Along one side of a robot's forearm runs the wrist belt, under a printed cover. The cover also holds the outer bearing of the wrist pulley, well past the end of the forearm's body. This piece carries the cover out there.

Datum: elbow axis; the wrist axis is at x = -222.6, z = 0; y is sideways.

- Forearm body: face at y = 25, ending at x = -164. M2.5 threads at x -59, -101, -143, z ±22.
- Cover's front screws, M2.5: x -177 and -209, z ±17.3; x -238.9, z ±5.9.
- Wrist: its body turns up to y = 21.5. A Ø18 pulley hub runs from there to a flange at y = 30.5.
- Belt carrier and idler stand through, within x -149 to -55, z ±17.5.
- Belt pull on the cover's bearing: up to 180 N toward the elbow, at y = 48.
- Cover: PA12, on the piece's outer face. Out to the wrist it has a wall above and below the belt, each at least 5.5 mm thick (4.3 mm for a short way near x = -156, where it narrows) and 19 mm high.

150 a year, dry rooms.

The pull runs along the forearm, parallel to the piece but 21.5 mm outside its middle, so it also bends it: 180 N × 21.5 mm = 3.9 N m. Over the 80 mm from the last body screws to the wrist, the bare plate (6.2 N m²) would bend outward by 2 mm or more, most of the gap to the pulley's flange. The walls of the cover screwed to it add 10.7 N m², which keeps the bend under 1 mm, so a flat plate will do as long as the cover is on. I cut it by laser from 3 mm 6061-T6, then drill and tap the small holes in a jig.

It lies between y = 25 and 28. That leaves 3.5 mm to the turning wrist and 2.5 mm to the pulley's flange. A Ø20 hole lets the Ø18 hub through.

Over the forearm's body the plate is a frame 50 mm high, with a window 38 mm high for carrier and idler. The 6 mm rails above and below hold the six screws to the body. Toward the wrist it narrows to 40 mm and ends in a 20 mm radius round the wrist axis.

The six front screws of the cover go into threads in the plate. At 3 mm an M2.5 thread has more than six turns, so no nuts are needed where the wrist swings past.

The model, in OpenSCAD:

```openscad
// Side plate.

$fn = 96;

FOREARM = 222.6;
CLEARANCE = 2.9;
FORE_X1 = -48;
FORE_HALF = 25;
ROOM_HALF = 19;
ROOM_R = 5.5;
SIDE_Y = FORE_HALF + 3;
NOSE_R = 20;
NOSE_SCREW_R = 17.3;
NECK_X = [-150, -160];
SIDE_CORNER = 8;
SIDE_SCREWS = [for (x = [-59, -101, -143], z = [-22, 22]) [x, z]];

function polar(radius, angle, centre = [0, 0]) = centre + radius * [cos(angle), sin(angle)];

WRIST = [-FOREARM, 0];
NOSE_SCREWS = concat(
    [for (x = [-177, -209], z = [-NOSE_SCREW_R, NOSE_SCREW_R]) [x, z]],
    [for (angle = [160, 200]) polar(NOSE_SCREW_R, angle, WRIST)]
);

// The direction from a circle's centre to its tangent line toward the next circle.
function tangent_angle(a, b) =
    atan2(b.y - a.y, b.x - a.x) - acos((a[2] - b[2]) / norm([b.x - a.x, b.y - a.y]));

// The angle turned round a circle: anticlockwise, or clockwise in a hollow.
function turn(from, to, r) = ((to - from) % 360 + 360) % 360 - (r < 0 ? 360 : 0);

// An outline drawn anticlockwise round circles [x, y, r]: a negative r is a hollow.
function wrapped(circles) = [
    for (i = [0 : len(circles) - 1])
        let (
            n = len(circles),
            c = circles[i],
            start = tangent_angle(circles[(i + n - 1) % n], c),
            sweep = turn(start, tangent_angle(c, circles[(i + 1) % n]), c[2]),
            steps = ceil(abs(sweep) / 360 * $fn)
        )
        for (k = [0 : steps]) polar(c[2], start + sweep * k / steps, [c.x, c.y])
];

// The circles of an outline's lower half, followed by their mirror images.
function both_sides(circles) = concat(
    circles,
    [for (i = [len(circles) - 1 : -1 : 0]) let (c = circles[i]) if (c.y != 0) [c.x, -c.y, c[2]]]
);

module drill(places, diameter) {
    for (p = places) translate(p) circle(d = diameter);
}

module side_outline() {
    wide = NECK_X[0];
    narrow = NECK_X[1];
    polygon(wrapped(both_sides([
        [WRIST.x, WRIST.y, NOSE_R],
        [narrow, -NOSE_R - SIDE_CORNER, -SIDE_CORNER],
        [wide + 2, SIDE_CORNER - FORE_HALF, SIDE_CORNER],
        [FORE_X1 - SIDE_CORNER, SIDE_CORNER - FORE_HALF, SIDE_CORNER]
    ])));
}

// The room for carrier and idler.
module side_window() {
    polygon(wrapped(both_sides([
        [NECK_X[0], 3 - ROOM_HALF, 3],
        [FORE_X1 - 3 - ROOM_R, ROOM_R - ROOM_HALF, ROOM_R]
    ])));
}

thick = SIDE_Y - FORE_HALF;

translate([0, SIDE_Y, 0])
    rotate([90, 0, 0])
        linear_extrude(thick)
            difference() {
                side_outline();
                side_window();
                drill([WRIST], 20);
                drill(SIDE_SCREWS, CLEARANCE);
                drill(NOSE_SCREWS, 2.5);
            }
```
